A hydraulic cylinder tilts the head of a panel manipulator by pushing on a lever made of two plates. We need the pin between its rod and those plates.

From the middle, the plates lie from 33 to 48 mm on each side, with 35 mm bores. The rod's eye is 62 mm wide and has self-lubricating bushes for a 35 mm pin. As the head tilts, the lever swings between two fixed cheeks whose faces are only 100 mm apart, so the pin has no room for anything that sticks out. Once the rod is 60 mm out, the pin's end of the lever stands clear in front of the cheeks.

The cylinder can push with 100 kN and pull with 80. The pin must stay still in the plates, so that only the eye's bushes wear, and must come out for service. It works outdoors. Annual quantity: 20.

The plates measure 96 mm over their outer faces and the cheeks leave 2 mm on each side. A head or an end cap would hit them, so this is a plain 96 mm pin that ends flush with the plates.

Each plate takes 50 kN. From its middle to the middle of half the eye is 25 mm, which gives 1.26 kN m and 300 MPa in a 35 mm shank. That calls for quenched and tempered 42CrMo4. The surface is induction-hardened, ground and hard-chromed for the bushes.

Two dimples, 6.5 mm wide and 2.5 mm deep, hold the pin. They lie 40.5 mm from its middle, in the centre of each plate. An M6 set screw through each plate's edge enters one, so the pin can neither turn nor slide. There the dimples are outside the most heavily bent length. A 2 mm chamfer at each end eases fitting. For service the rod is run out 60 mm, the head is propped and both screws are removed. The pin is then driven out sideways, in front of the cheeks.

The part in CadQuery (millimetres):

```python
"""Lever pin, along z about its middle. Lies flush in the lever's two plates, since it passes between the cheeks; a set screw enters each dimple"""

import math
import cadquery as cq

SIDES = (1, -1)  # the pin's two ends, toward +z and -z
RUNNING = 0.08
PLATE = 15
PIN_D = 35
PIN_CHAMFER = 2
DIMPLE_D = 6.5
DIMPLE_DEEP = 2.5
HEAD_LUG_X = 33

r, dimple = (PIN_D - RUNNING) / 2, DIMPLE_D / 2
pin = (
    cq.Workplane("XY")
    .circle(r)
    .extrude(HEAD_LUG_X + PLATE, both=True)
    .edges("%CIRCLE")
    .chamfer(PIN_CHAMFER)
)
for side in SIDES:
    cutter = (
        cq.Workplane("XZ", origin=(r, 0, side * (HEAD_LUG_X + PLATE / 2)))
        .polyline([
            (1, 0),
            (1, dimple),
            (-DIMPLE_DEEP, dimple),
            (-DIMPLE_DEEP - dimple * math.tan(math.radians(20)), 0),
        ])
        .close()
        .revolve(360, (0, 0, 0), (1, 0, 0))
    )
    pin = pin.cut(cutter)

result = pin
```
